A measuring glove carries its electronics on a plate on the back of the left hand. Cover them. Datum: the wrist's pivot, x toward the thumb, y toward the fingers, z away from the hand.

- The plate's top is at z -7. It reaches from x -50 to 51 and from y 13 to 114.
- Five posts end at z 5.5, with pilots for 2.2 x 6.5 mm screws, at (-17, 85), (1, 88), (21, 86), (41, 66) and (-25, 28).
- A board of 40 x 38 mm is centred on (-8, 53).
- Finger hinges move sideways on the plate beyond y 79 and rise to z 6.5. Only the little finger's heel, between x -39 and -28, reaches back to y 76. The thumb's hinge comes out on the thumb side between y 23 and 53.
- A metal wrist bracket, 24 mm wide, lies from z 6 to 11 and ends at y 26. Its mounting pad below is 22 mm wide.
- A 3 mm lead enters from the wrist at x -19 and must not pull on the board.

Indoor use, frequent handling, ten a year.

Ten a year, an irregular outline and openings on three sides point to sintered PA12.

The shell follows the plate's edge, with a notch at the thumb. Walls and roof are 2 mm. Its top is at z 9.5, so the roof's underside at 7.5 clears the finger hinges by 1 mm. Beyond y 79 there are no side walls, only roof, and the hinges swing freely under it. The little finger's heel stays over 6 mm inside the side wall. A window from y 23 to 53 lets the thumb's hinge out.

The wrist end is cut out round the bracket and its pad with 0.4 mm to spare. The narrower cut below reaches just under the bracket, so the bracket comes off before the shell.

At each post a boss hangs from the roof down to z 5.5. The screw head sinks 2 mm, and a 2 mm web under it leaves 4.5 mm of thread in the post. A slit 2.6 mm wide in the rear wall squeezes the 3 mm lead by 0.4 mm, of which sintering can take 0.3 mm. Over 2 mm of wall that holds a few newtons at best, so with the slit alone a snagged lead would pull on the board. A cable tie 2.5 mm wide therefore sits tight round the lead against the wall's inner face; some 5 mm across, it can't pass the slit, and takes the pull. It is drawn tight before the shell goes on, with a little slack in the lead between it and the board. A hollow blister of 10.5 mm radius stands on the roof above the lead's side. The upper edge is rounded to 1.8 mm for handling.

CAD program (CadQuery, mm):

```python
"""Left hand shell."""

import cadquery as cq

SMALL_HOUSING = 24  # bearings 688
LUG_GAP = 0.5
LUG_T = 5
LUG_TOP = LUG_GAP + LUG_T
SCREW_CLEAR = 2.5
SCREW_HEAD = 4.7
CROSS_FACE = 10
GLOVE_DROP = 21.5  # the wrist's parts are measured from a line this far above z 0
SHELL_OUTLINE = [(-31, 22), (-50, 86), (-45, 96), (-12, 109), (14, 114), (46, 105), (51, 84), (51, 55), (29, 56), (19, 38), (28, 20), (24, 13), (-14, 13)]
SHELL_TOP = 9.5
SHELL_WALL = 2
PLATE_TOP = -7
SHELL_SCREWS = [(-17, 85), (1, 88), (21, 86), (41, 66), (-25, 28)]
BLISTER_X, BLISTER_Y, BLISTER_R, BLISTER_SINK = -19, (33, 72), 10.5, 1
BRACKET_L = 26
BUS_D = 3
PINCH = 0.4


def rods(d, z0, z1):
    """Round bars at all the shell's screws, between two heights."""
    return cq.Workplane("XY", origin=(0, 0, z0)).pushPoints(SHELL_SCREWS).circle(d / 2).extrude(z1 - z0)


def slab(x, y, z):
    """A box from its three pairs of limits."""
    return cq.Workplane("XY", origin=(x[0], y[0], z[0])).box(x[1] - x[0], y[1] - y[0], z[1] - z[0], centered=False)


def both(half):
    return (-half, half)


BRACKET_Z = GLOVE_DROP - CROSS_FACE - LUG_TOP  # the bracket's underside


def shell_plan():
    wire = cq.Wire.makePolygon([cq.Vector(x, y, PLATE_TOP) for x, y in SHELL_OUTLINE], close=True)
    wire = wire.fillet2D(4, wire.Vertices())
    return cq.Workplane("XY", origin=(0, 0, PLATE_TOP)).newObject([wire]).toPending()


def blister(wall):
    y0, y1 = BLISTER_Y
    r = BLISTER_R - wall
    plane = cq.Plane(origin=(BLISTER_X, 0, SHELL_TOP - BLISTER_SINK), xDir=(0, 0, -1), normal=(1, 0, 0))
    return (
        cq.Workplane(plane)
        .moveTo(0, y0 + wall)
        .lineTo(r - 3, y0 + wall)
        .lineTo(r, y0 + 4)
        .lineTo(r, y1 - 18)
        .tangentArcPoint((0, y1 - 1.5 * wall), relative=False)
        .close()
        .revolve(360, (0, 0, 0), (0, 1, 0))
    )


roof = SHELL_TOP - SHELL_WALL
room = shell_plan().offset2D(-SHELL_WALL).extrude(roof - PLATE_TOP)

part = (
    shell_plan()
    .extrude(SHELL_TOP - PLATE_TOP)
    .faces(">Z")
    .edges()
    .fillet(1.8)
    .union(blister(0))
    .cut(room)
    .cut(blister(SHELL_WALL - 0.4))
    .cut(slab(both(60), (79, 130), (PLATE_TOP, roof)))  # open toward the fingers
    .cut(slab((12, 60), (23, 53), (PLATE_TOP, roof)))  # and toward the thumb
    .cut(slab(both(SMALL_HOUSING / 2 + 0.4), (0, BRACKET_L + 0.4), (BRACKET_Z - 0.4, 20)))
    .cut(slab(both(SMALL_HOUSING / 2 - 0.6), (0, BRACKET_L + 0.4), both(20)))
    .cut(slab([BLISTER_X + x for x in both((BUS_D - PINCH) / 2)], (5, 22), (PLATE_TOP, 2)))  # steadies the lead on its way in; a cable tie behind the wall takes its pull
    .union(rods(7, SHELL_TOP - 4, roof + 0.5))
    .cut(rods(SCREW_CLEAR, 0, 20))
    .cut(rods(SCREW_HEAD, SHELL_TOP - 2, 20))
)

result = part
```
